This piece is the middle of a small servo's case and carries its motor. Datum: plan centre, underside; x runs toward the lead. A deck closes it at z = 9.6 mm and a cap at z = 0. Both have 0.6 mm lugs with outer faces at y = ±4.75, at x = 1.9, 4.5 and 7.1. The motor, 10 mm across, stands at x = -5.6 from z = 0.2 up into the deck; its terminal block, 4.8 mm wide, reaches x = 0.4. A potentiometer at x = 5.8, 8.8 mm across and 7.9 mm over its two flats, which face the long sides, hangs down to z = 7.9; its wires and the motor's loop in the room below it. Four 1.2 mm screws pass at x = ±10.2, y = ±4.7. The lead's rubber neck, 4.6 mm wide, rises to z = 0.55 in the end wall. A jammed motor sheds 1 W. The frame opening is 23.5 x 12.5 mm. Yearly need: 20,000.

The motor's heat decides the material: aluminium 6063-T6. Nearly everything runs straight through in z, so one extruded section gives the form; sawing, boring and a few cuts finish it. The outside is 23 x 12 mm, which leaves 0.5 mm in the opening each way.

The bore is 10.03 mm, a thin gap for retaining compound, with almost 1 mm of wall at the sides. A 5 mm waist joins it to the chamber and takes the terminal block, so the motor goes in one way round. The chamber is 9.7 mm wide, giving the lugs 0.1 mm of play a side.

Two ribs reach in from the side walls at x = 5.8. Their inner ends are cut down to z = 7.75, 0.15 mm behind the potentiometer, so it can't drop out. The screw holes are 1.4 mm. The notch rises only 0.425 mm, so it squeezes the rubber neck by 0.125 mm.

CAD program (CadQuery, mm):

```python
"""Middle case."""

import math
import cadquery as cq

CASE_L = 23
CASE_W = 12
FOOT = 0.3  # the screw heads stand this far under the cap
CAP_H, MIDDLE_H, DECK_H = 3.1, 9.6, 4.3
CAP_TOP = FOOT + CAP_H
LEAD_IN = 0.2
SCREW_X, SCREW_Y = 10.2, 4.7
SCREW_HOLE = 1.4
MODULE = 0.3
MOTOR_TEETH, FIRST_TEETH, PINION_TEETH, WHEEL_TEETH = 8, 29, 9, 30
OUTPUT_X = 5.8
PIN_X = OUTPUT_X - MODULE * (PINION_TEETH + WHEEL_TEETH) / 2
MOTOR_X = PIN_X - MODULE * (MOTOR_TEETH + FIRST_TEETH) / 2
BREAK = 0.1
MOTOR_D = 10
GLUE_GAP = 0.03  # round the can: filled by retaining compound
POT_FLATS = 7.9
POT_H = 2.6
POT_Z = -3.4
MIDDLE_R = 1.2
CHAMBER_FROM, CHAMBER_WALL, CHAMBER_R, CHAMBER_POST, WAIST_W = 0.9, 1.15, 0.5, 1.7, 5
CHAMBER_W = CASE_W - 2 * CHAMBER_WALL
CHAMBER_TO = CASE_L / 2 - CHAMBER_WALL
SEAT_T, SEAT_R, SEAT_GAP = 1.3, 0.2, 0.15  # two ribs stand behind the potentiometer and shut it in
SEAT_DEPTH = POT_H + SEAT_GAP - DECK_H - POT_Z
SEAT_W = POT_FLATS + 0.5
BOARD_T = 0.8
BOARD_Z = 1.4
BOARD_TOP = BOARD_Z + BOARD_T
WIRE_D = 1.1
LEAD_Z = BOARD_TOP + WIRE_D / 2
GROMMET_NECK = 4.6
NOTCH_H = 2.15  # cap and middle case pinch the grommet's neck
UP = (True, True, False)
SCREWS = [(x * SCREW_X, y * SCREW_Y) for x in (-1, 1) for y in (-1, 1)]


def middle_section(bore):
    """The extruded section: a sleeve for the motor, open to a chamber with two ribs for the potentiometer."""
    post_x, post_y = SCREW_X - CHAMBER_POST, SCREW_Y - CHAMBER_POST
    half = [(CHAMBER_TO, post_y), (post_x, post_y), (post_x, CHAMBER_W / 2), (CHAMBER_FROM, CHAMBER_W / 2), (CHAMBER_FROM, WAIST_W / 2), (MOTOR_X, WAIST_W / 2)]

    def at(edge, corner):
        return math.dist((edge.Center().x, abs(edge.Center().y)), corner) < BREAK

    ribs = (
        cq.Workplane()
        .pushPoints([(OUTPUT_X, -CHAMBER_W / 2), (OUTPUT_X, CHAMBER_W / 2)])
        .rect(SEAT_T, CHAMBER_W - 2 * post_y)
        .extrude(MIDDLE_H)
    )
    chamber = (
        cq.Workplane()
        .polyline(half + [(x, -y) for x, y in half[::-1]])
        .close()
        .extrude(MIDDLE_H)
        .edges("|Z")
        .filter(lambda e: at(e, half[1]))
        .fillet(MIDDLE_R)
        .edges("|Z")
        .filter(lambda e: any(at(e, corner) for corner in half[:5]))
        .fillet(CHAMBER_R)
        .cut(ribs)
        .edges("|Z")
        .filter(lambda e: abs(e.Center().x - OUTPUT_X) < SEAT_T)
        .fillet(SEAT_R)
    )
    sleeve = cq.Workplane(origin=(MOTOR_X, 0, 0)).circle(bore / 2).extrude(MIDDLE_H)
    return (
        cq.Workplane()
        .box(CASE_L, CASE_W, MIDDLE_H, centered=UP)
        .edges("|Z")
        .fillet(MIDDLE_R)
        .cut(chamber)
        .cut(sleeve)
    )


bore = MOTOR_D + GLUE_GAP
case = middle_section(bore)
case = case.cut(
    cq.Workplane(obj=cq.Solid.makeCone(bore / 2 + LEAD_IN, bore / 2, LEAD_IN, pnt=cq.Vector(MOTOR_X, 0, 0)))
)
case = case.faces(">Z").workplane(origin=(0, 0, MIDDLE_H)).pushPoints(SCREWS).hole(SCREW_HOLE)
# the ribs end behind the potentiometer
case = case.cut(
    cq.Workplane(origin=(OUTPUT_X, 0, MIDDLE_H - SEAT_DEPTH)).box(2 * SEAT_T, SEAT_W, SEAT_DEPTH, centered=UP)
)
# the upper part of the grommet's notch
case = case.cut(
    cq.Workplane(origin=(CASE_L / 2, 0, 0)).box(3 * CHAMBER_WALL, GROMMET_NECK, LEAD_Z + NOTCH_H / 2 - CAP_TOP, centered=UP)
)

result = case
```
